A gantry frame is braced by square tubes that must come apart for transport, and each tube end needs a piece that joins it to a flat steel pad with four M16 threads on a rectangle of 210 x 190 mm. The same piece has to serve a 140 mm tube cut square and a 100 mm tube cut at a slant, whose end is up to 152 mm long in the 210 mm direction. The frame's welded parts can be several millimetres off in that direction, each joint carries up to 5 kN either way, and 144 are needed a year.

One flange for both tubes keeps a single part in stock. It is S355 plate, 260 x 240 mm, cut by laser with its holes, welded to the tube and then faced to 13 mm so that it lies flat on the pad.

The four screws go through slots 17.5 mm wide with 10 mm of travel along the long side. They let a joint close 5 mm off either way. Friction then holds it: one M16 tightened to about 100 kN resists 15 kN at a friction of 0.15, three times the joint's whole load.

The screws stand outside the tubes. A 30 mm washer at mid-slot stays 32 mm clear of the nearest tube corner, that of the 140 mm tube with its 10 mm radius, which leaves room for the weld. A 17.5 mm hole in the middle vents the tube while it is welded and stress relieved.

The model, in build123d:

```python
"""Joint flange."""

from collections import namedtuple
from build123d import *

Plate = namedtuple("Plate", "x y t")


def grid(pitch_x, pitch_y, count_x=2, count_y=2, centre=(0, 0)):
    return [(centre[0] + (i - (count_x - 1) / 2) * pitch_x, centre[1] + (j - (count_y - 1) / 2) * pitch_y) for i in range(count_x) for j in range(count_y)]


CLEAR = {5: 5.5, 6: 6.6, 8: 9, 10: 11, 12: 13.5, 16: 17.5, 20: 22, 24: 26}
JOINT_FLANGE = Plate(260, 240, 13)
JOINT_SCREWS = grid(210, 190)
JOINT_SLOT = 10  # the screws' travel, which takes up what the weldments are off


def blank(plate, corner=5):
    """A plate's outline, on its underside; plates lie about their middle plane."""
    with BuildSketch(Plane.XY.offset(-plate.t / 2)) as outline:
        RectangleRounded(plate.x, plate.y, corner)
    return outline.sketch


def slots(d, travel, points):
    """Along X."""
    with BuildSketch() as outline:
        with Locations(*points):
            SlotCenterToCenter(travel, d)
    return outline.sketch


with BuildPart() as part:
    extrude(blank(JOINT_FLANGE), JOINT_FLANGE.t)
    extrude(slots(CLEAR[16], JOINT_SLOT, JOINT_SCREWS), JOINT_FLANGE.t, both=True, mode=Mode.SUBTRACT)
    Hole(CLEAR[16] / 2)  # vents the tube

result = part.part
```
